A truck's navigation lidar scans a level plane, and a small tilt shows up as a wrong height at the far wall. This piece joins the lidar to the hood's floor and lets it be levelled.

Datum: the lidar's vertical axis.
- Lidar: 132 in diameter, 1.2 kg, with three M5 threads 9 deep on a 76 circle in its underside. Its connector and leads come out in the middle.
- Support: three spacers 12 in diameter on a 104 circle, turned 60° from the lidar's threads, with shims on top. M6 screws come up through them from below and stand 11 above the shims.
- Lidar and plate are joined on the bench, then lowered together through a 140 opening.
- Vibration from driving; dry air.
- 200 a year.

Three supports can't rock, and each can be shimmed alone. A support lies 78 mm from the line through the other two, so 0.1 mm of shim tilts the lidar by 0.07°.

The plate is a 128 mm disc, 2 mm inside the lidar's outline all round, so it passes the opening wherever the lidar does. It is laser-cut from 12 mm aluminium, then drilled and tapped. The thickness comes from the threads: the M6 screws enter from below and use 11 mm, so no nut is needed under the lidar. It also keeps the disc stiff when the shims differ.

Three 5.5 mm holes take the lidar's M5 screws. They lie between the M6 threads, so screw heads and spacers keep clear of each other. A 44 mm hole in the middle passes the connector and leads.

The part in CadQuery (millimetres):

```python
"""Levelling plate."""

import cadquery as cq

LIDAR_D = 132
LEVEL_T = 12
LEVEL_PCD = 104
LIDAR_PCD = 76
CLEAR = {3: 3.4, 4: 4.5, 5: 5.5, 6: 6.6, 8: 9, 10: 11, 12: 12.5}


def make_levelling_plate():
    return (
        cq.Workplane("XY")
        .circle(LIDAR_D / 2 - 2)
        .circle(44 / 2)
        .extrude(LEVEL_T)
        .cut(cq.Workplane("XY").polarArray(LEVEL_PCD / 2, 0, 360, 3).circle(6 / 2).extrude(LEVEL_T))
        .cut(cq.Workplane("XY").polarArray(LIDAR_PCD / 2, 60, 360, 3).circle(CLEAR[5] / 2).extrude(LEVEL_T))
    )


result = make_levelling_plate()
```
